A levelling plate on a palletizing robot's elbow turns on two ball bearings. They are pushed onto a 40 mm journal and need an end retainer, held by one central M12 socket screw with an 18 mm head.

The outer bearing's inner ring runs from 40 to about 48 mm in diameter. The journal ends 0.5 mm inside that ring's face. A dust cover round the retainer has a 52 mm opening; the bearing's inner ring stands still while the cover swings with the plate.

The joint needs 10 kN of clamping. 300 a year.

The retainer must press on the inner ring and touch nothing that swings. A thick washer is enough, turned from S235 bar.

Its outside is 47 mm. That covers most of the inner ring's face, stays off the rest of the bearing, and leaves 2.5 mm all round inside the cover's opening. The bore is 13.5 mm, the clearance size for M12. Because the journal ends 0.5 mm short, the washer clamps the ring and not the shaft.

The screw head presses near the middle and the ring supports the edge, so the washer bends like a plate. At 8 mm thick, 10 kN gives about 44 N m across a 357 mm³ section, or 123 MPa. At 5 mm it would be 315 MPa, above S235's yield. The washer carries whatever the screw pulls, so the screw is tightened to 30 N m and no more: that gives 10 to 17 kN, depending on friction, and at most 206 MPa. The screw is threaded into one end of the elbow's shaft, and a second M12 at the other end pulls the shaft against it, so that one gets 30 N m and no more as well. The usual 120 N m or so for a class 10.9 M12, on either screw, would pull about 50 kN and bend the washer for good, so the 30 N m must stand on the assembly drawing for both. The edges have 0.5 mm chamfers.

The model, in CadQuery:

```python
"""Trunnion washer."""

import cadquery as cq

CLEAR = {3: 3.4, 4: 4.5, 5: 5.5, 6: 6.6, 8: 9, 10: 11, 12: 13.5, 16: 17.5, 20: 22}

bore = CLEAR[12]
outside = 47
length = 8

spacer = (
    cq.Workplane("XY")
    .circle(outside / 2)
    .circle(bore / 2)
    .extrude(length)
    .faces("<Z or >Z")
    .edges()
    .chamfer(0.5)
)

result = spacer
```
